On a robot's elbow a long spring and a sliding hose conduit need a cover against sanding dust, removable for service from above. It fits over two upright end blocks, each 30 mm thick, whose outer faces are 695 mm apart. They are 205.6 mm wide, their tops stand 137.5 mm above the underside of the floor plate that joins them, and their upper corners are cut back by about 30 mm at 45°. Each side of each block has M5 threads 30 and 88 mm above that underside, in the middle of its thickness. The cover carries no load but its own weight in fast moves; make 150 a year.

A single bent sheet, open below, lifts straight off once its screws are out. I use 2 mm 5052-H32: light on the elbow, and it takes the bends without cracking at an inside radius of 4 mm.

The sheet follows the blocks with four bends of 45°, so the top corners slope like theirs. Outside it is 210 mm wide and 140 mm high. That leaves 0.2 mm on each side and 0.5 mm above the blocks, enough to slide over them and still be pulled flat by the screws. It is as long as the blocks are apart, 695 mm, so its ends finish flush.

Eight 5.5 mm holes are laser-cut in the flat blank, 15 mm from the ends. Their heights are set from the lower edges.

The model, in CadQuery:

```python
"""Retractor cover. Bent from its top; x of the blank runs across it.

It lies upside down: z = 0 is the outside of its top, and its lower edges, level with the floor plate's underside, are at z = 140.
"""

import math
import cadquery as cq

CLEARANCE = {5: 5.5}

RETRACTOR_X = (-525, 170)
RETRACTOR_W = 210
RETRACTOR_H = 140
RETRACTOR_CUT = 30
RETRACTOR_T = 2
END_T = 30
SIDE_SCREWS = (30, 88)

radius = 4  # inside the bends
long = (RETRACTOR_X[1] - RETRACTOR_X[0]) / 2


def prism(inset, r):
    """The cover's outline, moved inwards and filled, with its bends rounded."""
    side = RETRACTOR_W / 2 - inset
    shift = inset * math.tan(math.radians(22.5))
    top = RETRACTOR_W / 2 - RETRACTOR_CUT - shift
    level = RETRACTOR_CUT + shift
    return (
        cq.Workplane("XZ")
        .polyline([(-side, RETRACTOR_H), (-side, level), (-top, inset), (top, inset), (side, level), (side, RETRACTOR_H)])
        .close()
        .extrude(long, both=True)
        .edges("|Y and (not >Z)")
        .fillet(r)
    )


cover = prism(0, radius + RETRACTOR_T).cut(prism(RETRACTOR_T, radius))

# Rounded corners of the blank
cover = cover.edges("|X and >Z").fillet(3)

# Side screws
screws = (
    cq.Workplane("YZ")
    .pushPoints([(way * (long - END_T / 2), RETRACTOR_H - v) for v in SIDE_SCREWS for way in (-1, 1)])
    .circle(CLEARANCE[5] / 2)
    .extrude(RETRACTOR_W, both=True)
)

result = cover.cut(screws)
```
